This part turns the outermost of three nested shafts in a robot's forearm. Distances run rearward from the rear face of a 40 x 62 x 12 mm ball bearing on that shaft. The shaft, 39.96 mm in diameter, ends at 50 mm; its 5 x 3 x 25 mm key is centred at 34 mm. A 37-tooth pinion, module 2 and 20°, stands from 51 to 65 mm at 100 mm centre distance. A 25 mm inner shaft runs on through, in a 25 x 47 x 12 mm bearing at 52 to 64 mm that this part must carry. It sees 27 N m at peak and 2,430 rpm in grease. No press can reach it at assembly. 400 a year.

The centre distance asks for 100 - 37 = 63 teeth. They stand 12 mm wide from 52 to 64 mm, inside the pinion's width by 1 mm each side.

A 56 mm hub bridges the 52 mm back to the front bearing. Its last 2 mm step down to 47 mm, so it touches only that bearing's inner ring. The rear bearing sits inside the toothed rim in a 46.99 mm seat, a light press, which costs no extra length.

The bore is 40 mm: with 0.04 mm of play it slides on by hand and is set in retaining compound. At 27 N m the key's straight 20 mm, 1.1 mm high in the hub, carries about 61 MPa.

The gear is 16MnCr5, turned, hobbed and case-hardened, then ground in the bore and on one face. Teeth are cut 0.12 mm thin, so the quench cannot close the mesh.

The model, in CadQuery:

```python
"""J4 gear."""

from math import acos, cos, degrees, pi, radians, sin, tan
import cadquery as cq

FORE_LENGTH = 1450


def polar(r, angle):
    return r * cos(radians(angle)), r * sin(radians(angle))


RING_PRESS = 0.01  # interference of a bearing ring
EDGE = 0.5  # lead-in chamfer
KEY_WIDTH, KEY_DEPTH = 5, 1.2
BACKLASH = 0.12


def half_gap(module, teeth, r):
    """Half the angle of a tooth gap at radius r."""
    pitch, angle = module * teeth / 2, radians(20)
    roll = acos(min(1, pitch * cos(angle) / r))
    return pi / 2 / teeth + BACKLASH / 2 / pitch - (tan(angle) - angle) + tan(roll) - roll


def cut_teeth(body, module, teeth, a, b):
    """Spur teeth about z, with a tooth on +x."""
    pitch = module * teeth / 2
    root, tip = pitch - 1.25 * module, pitch + 1.05 * module
    flank = [polar(r, degrees(half_gap(module, teeth, r))) for r in (root, (root + tip) / 2, tip)]
    other = [(x, -y) for x, y in flank]
    gap = (
        cq.Workplane("XY", origin=(0, 0, a))
        .moveTo(*flank[0])
        .lineTo(*other[0])
        .threePointArc(other[1], other[2])
        .lineTo(tip + module, 0)
        .lineTo(*flank[2])
        .threePointArc(flank[1], flank[0])
        .close()
        .extrude(b - a)
        .val()
    )
    gaps = cq.Workplane("XY").polarArray(0, 180 / teeth, 360, teeth).eachpoint(lambda loc: gap.moved(loc))
    return body.cut(gaps)


WRIST_MODULE = 2
TEETH = 63
SHAFT = 40
MOTOR_FACE = -162
MOTOR_COLLAR = 20
FORE_FACE = -280
PINION_WIDTH = 14
SOCKET_X = FORE_LENGTH + FORE_FACE
PILOT_END = SOCKET_X + 5  # rear face of the front bearing, where the gear's z = 0 lies
STACK_X = FORE_LENGTH + MOTOR_FACE - MOTOR_COLLAR  # rear face of the gear stack


def tip_d(teeth, module=WRIST_MODULE):
    return module * (teeth + 2)


J4_HUB = STACK_X - 3 * PINION_WIDTH + 1 - PILOT_END
J4_END = J4_HUB + 12

collar = cq.Workplane("XY").circle(47 / 2).extrude(2).faces("<Z").chamfer(EDGE)
hub = cq.Workplane("XY", origin=(0, 0, 2)).circle(56 / 2).extrude(J4_HUB - 2).faces("<Z").chamfer(EDGE)
rim = (
    cq.Workplane("XY", origin=(0, 0, J4_HUB))
    .circle(tip_d(TEETH) / 2)
    .extrude(J4_END - J4_HUB)
    .edges("%CIRCLE")
    .chamfer(EDGE)
)

gear = (
    collar.union(hub)
    .union(rim)
    .faces(">Z")
    .workplane(origin=(0, 0, J4_END))
    .cboreHole(SHAFT, 47 - RING_PRESS, J4_END - J4_HUB)
    .faces("<Z")
    .edges(cq.selectors.RadiusNthSelector(0))
    .chamfer(EDGE)
    .faces(">Z")
    .edges(cq.selectors.RadiusNthSelector(0))
    .chamfer(EDGE)
)
gear = cut_teeth(gear, WRIST_MODULE, TEETH, J4_HUB, J4_END)

keyway = cq.Workplane("XY").box(SHAFT / 2 + KEY_DEPTH, KEY_WIDTH, J4_END, centered=(False, True, False))

result = gear.cut(keyway)
```
